On the right of a wire saw's cabinet, drives stand above a bay where wet wire runs. This part is the floor between them. 30 a year.

- Datums: the side wall's inner face, which carries the part, and the front bulkhead's rear face.
- The wall's rear flange lies 642 mm behind the bulkhead. The wall's bends, of 2 mm inside radius, lie at both outer corners. The rear flange reaches 30 mm in from the wall; past it a fixed rear sheet lies 2 mm further back. The bulkhead starts 70 mm from the wall; up to there the wall's front flange lies 2 mm further forward.
- A raw iron casting stands 226 mm from the wall. The cabinet is lowered over it with 8 mm of clearance. Foam between casting and panel closes that gap afterwards.
- An electrical panel of about 40 kg stands on the part and is also screwed to the roof. Its foot has two M6 screws, driven from above, 197 mm from the wall, 31 and 611 mm from the bulkhead.
- Cables pass through two 50 mm grommets: 113 mm from the wall and 33 from the bulkhead, and 118 and 486.
- Drips and damp below, dry above.

What decides this shelf is that its load stands near its free edge. The panel's screws are 197 mm from the wall, and the sheet ends at 218 mm to keep 8 mm off the casting. Held only along the wall, 2 mm sheet would sag under 40 kg there, so the roof must carry most of it. A 20 mm fold keeps the free edge straight.

The fold goes down, which leaves the top flat for the panel's foot. The part is DC01 sheet, laser cut with one bend, welded in and painted with the cabinet.

It fills the 642 mm between bulkhead and rear flange, to keep drips and damp below. Both outer corners are notched with a 4 mm radius, to clear the bends in the wall. The sheet alone would let damp past: it leaves slots of 2 mm, 188 mm long at the rear sheet and 70 mm long at the wall's front flange, and the notches are open too. So a bead of polyurethane sealant closes them all, laid from above after painting and before the panel goes in. The panel's foot begins 3 mm from the shelf's rear edge, so there the bead laps the shelf by only 2 mm. It is asked for on the cabinet's drawing, because this part is welded in and painted with the cabinet.

M6 clinch nuts in two 8.7 mm holes take the panel's screws, so no nut has to be held from below. The cables pass two 50 mm holes.

The part in FreeCAD (millimetres):

```python
"""Right shelf. Under an electrical bay.

x runs forward and y to the right as seen from the front, both from the middle of the machine's footprint; the shelf's top is z = 0.
The side wall's inner face is y = 528 (edge_y), and the bulkhead's rear face is x = 46. wall_y is the lip's face toward the casting.
"""

import math
import FreeCAD as App
import Part
from FreeCAD import Vector

LENGTH, WIDTH = 1200, 1060
FRONT, FLANK = LENGTH / 2, WIDTH / 2
SHEET = 2  # also the inside radius of its bends
BEND = 2 * SHEET  # what a square bend takes of an outside size
REAR = SHEET - FRONT  # the face that the rear covers lie on
STEP_X = 50  # where the tall cabinet ends and the hood begins
CABINET_PLAY = 8  # round the raw casting, for 3 of error in the weldment and 2 in the iron
BAY_X = -275  # middle of shelves and electrical panels
ROLLER_SPAN = 380
HEAD_R = 112
HEAD_Y = ROLLER_SPAN / 2 + HEAD_R
PANEL_LOW_Y = 311
PANEL_FOOT_SCREWS = (-290, 290)
PANEL_SCREW_OUT = 20
GROMMET_D = 50
SHELF_WAYS = [(13, 415), (-440, 410)]  # x, y
CLINCH = {4: (5.4, 7.9, 2), 5: (6.4, 8.7, 2), 6: (8.7, 11, 4)}  # hole, body, height


def rounds(points, d, z0, z1):
    return [Part.makeCylinder(d / 2, z1 - z0, Vector(x, y, z0)) for x, y in points]


ends = REAR + SHEET, STEP_X - BEND  # sealant closes the slots of 2 beyond them, and the corner notches
wall_y = HEAD_Y + CABINET_PLAY
edge_y = FLANK - SHEET


def spot(y, z):
    return Vector(ends[0], y, z)


def bend(r):
    """The quarter circle from the shelf down to its lip."""
    y, z = wall_y + BEND, -BEND
    k = r * math.sqrt(0.5)
    return Part.Arc(spot(y, z + r), spot(y - k, z + k), spot(y - r, z)).toShape()


section = Part.Wire([
    Part.makeLine(spot(edge_y, 0), spot(wall_y + BEND, 0)),
    bend(BEND),
    Part.makeLine(spot(wall_y, -BEND), spot(wall_y, -20)),
    Part.makeLine(spot(wall_y, -20), spot(wall_y + SHEET, -20)),
    Part.makeLine(spot(wall_y + SHEET, -20), spot(wall_y + SHEET, -BEND)),
    bend(SHEET),
    Part.makeLine(spot(wall_y + BEND, -SHEET), spot(edge_y, -SHEET)),
    Part.makeLine(spot(edge_y, -SHEET), spot(edge_y, 0)),
])
shelf = Part.Face(section).extrude(Vector(ends[1] - ends[0], 0, 0))

holes = rounds([(BAY_X + u, PANEL_LOW_Y + PANEL_SCREW_OUT) for u in PANEL_FOOT_SCREWS], CLINCH[6][0], -SHEET, 0)
holes += rounds(SHELF_WAYS, GROMMET_D, -SHEET, 0)
holes += rounds([(x, edge_y) for x in ends], 2 * BEND, -SHEET, 0)  # clears the wall's bends

result = shelf.cut(holes)
Part.show(result)
```
